On its way to a model helicopter's tail rotor, the drive passes from an 88-tooth acetal wheel, module 1 and 20 degrees, to a 4.96 mm steel shaft 54 mm away, which must turn 4.4 times as fast and carry 0.4 N m. The gear stands between two ball bearings whose faces are 26.9 mm apart, with inner rings 6.6 mm and outer rings from 8.7 mm across; from the lower face, the wheel's teeth lie at 0.7 to 8.7 mm, the shaft has a cross hole for a 2 x 8 mm pin at 23.2 mm, and a larger gear's rim passes 5.3 mm from the shaft's axis between 9.7 and 19.7 mm. It runs dry outdoors, 300 a year.

The ratio gives 20 teeth. Nylon runs well on acetal without grease, and the load is light: 40 N at the teeth, or 18 MPa on an 8 mm face with a form factor of 0.28. I turn the blank from PA6 rod and hob it.

Teeth of standard depth have too little backlash for nylon. In damp air PA6 grows by about 1.3% and acetal by 0.2%, so the pitch radii of 10 and 44 mm gain 0.13 and 0.09 mm. At fixed centres that takes 2 x 0.22 x tan 20° = 0.16 mm, which is all the backlash of such a pair at 0.08 mm a gear, and with some warmth on top they bind. So the outside diameter is 21.6 mm instead of 22, and the hob goes 0.2 mm deeper. This adds 0.15 mm of backlash, and the teeth stay below 20 MPa. Warmth of 30 K adds about 0.17 mm to the two radii, which takes 0.12 mm of that.

Above the teeth the hub is 9 mm across, which passes the large gear's rim with 0.8 mm to spare. It carries the drive up to the pin, beyond that rim. There each end of the pin presses on 1.5 mm of nylon with about 62 N, some 20 MPa.

The gear also spaces the bearings. Both ends narrow to 7.2 mm, to stay off the outer rings. The length is 26.5 mm, because nylon swells with damp and the 0.4 mm of room keeps it from loading the bearings.

The part in CadQuery (millimetres):

```python
"""Counter gear."""

import math
import cadquery as cq

LEAD = 0.3                       # lead-in chamfer of seats and shaft ends
PIN_D = 2
SHAFT_BEARING = (5, 10, 4, 11.6, 0.8)        # MF105
COUNTER_BLOCK_H = 6
COUNTER_BLOCK_Z = (227.5, 262)
MODULE, BACKLASH = 1, 0.08
COUNTER_TEETH = 20
COUNTER_SHIFT = -0.2             # cut deeper, for the backlash that damp and warmth take
TAIL_GEAR_Z = 232
TAIL_FACE = 8
SHAFT_D = 5
COUNTER_PIN_Z = 254.5
PULLEY_HUB_D = 9


def teeth(count, shift=0.0, z=0.0):
    """An involute spur gear of 20 degrees, with a tooth on +x."""
    angle = math.radians(20)
    pitch = MODULE * count / 2
    base, tip, root = pitch * math.cos(angle), pitch + MODULE * (1 + shift), pitch - MODULE * (1.25 - shift)
    involute = lambda r: math.tan(a := math.acos(min(base / r, 1))) - a
    half = lambda r: (MODULE * (math.pi / 2 + 2 * shift * math.tan(angle)) - BACKLASH) / (2 * pitch) + involute(pitch) - involute(r)
    point = lambda r, a: (r * math.cos(a), r * math.sin(a))
    foot, step = max(base, root), 2 * math.pi / count
    flank = (foot, (2 * foot + tip) / 3, tip)
    outline = cq.Workplane("XY", origin=(0, 0, z))
    for k in range(count):
        rise, fall = [[point(r, k * step + s * half(r)) for r in flank] for s in (-1, 1)]
        outline = outline.moveTo(*rise[0]) if k == 0 else outline.lineTo(*rise[0])
        outline = (
            outline.threePointArc(rise[1], rise[2])
            .lineTo(*fall[2])
            .threePointArc(fall[1], fall[0])
        )
        if foot > root:
            outline = outline.lineTo(*point(root, k * step + half(foot)))
            outline = outline.lineTo(*point(root, (k + 1) * step - half(foot)))
    return outline.close()


COUNTER_GEAR_Z = COUNTER_BLOCK_Z[0] + COUNTER_BLOCK_H / 2 + SHAFT_BEARING[4]


def counter_gear_blank(rim):
    """Its two noses stand between the inner rings of the countershaft's bearings, with room for the nylon to swell."""
    length = COUNTER_BLOCK_Z[1] - COUNTER_BLOCK_H / 2 - SHAFT_BEARING[4] - COUNTER_GEAR_Z - 0.4
    low, nose, hub = TAIL_GEAR_Z - COUNTER_GEAR_Z, 3.6, PULLEY_HUB_D / 2
    return (
        cq.Workplane("XZ")
        .polyline([(0, 0), (nose, 0), (nose, low), (rim, low), (rim, low + TAIL_FACE), (hub, low + TAIL_FACE),
                   (hub, length - (hub - nose)), (nose, length), (0, length)])
        .close()
        .revolve(360, (0, 0, 0), (0, 1, 0))
    )


pin = (
    cq.Workplane("YZ", origin=(0, 0, COUNTER_PIN_Z - COUNTER_GEAR_Z))
    .circle(PIN_D / 2)
    .extrude(PULLEY_HUB_D, both=True)
)

result = (
    counter_gear_blank(COUNTER_TEETH / 2 - 2)
    .union(teeth(COUNTER_TEETH, COUNTER_SHIFT, TAIL_GEAR_Z - COUNTER_GEAR_Z).extrude(TAIL_FACE))
    .faces(">Z").workplane(origin=(0, 0, 0))
    .cskHole(SHAFT_D, SHAFT_D + 2 * LEAD, 90)
    .cut(pin)
)
```
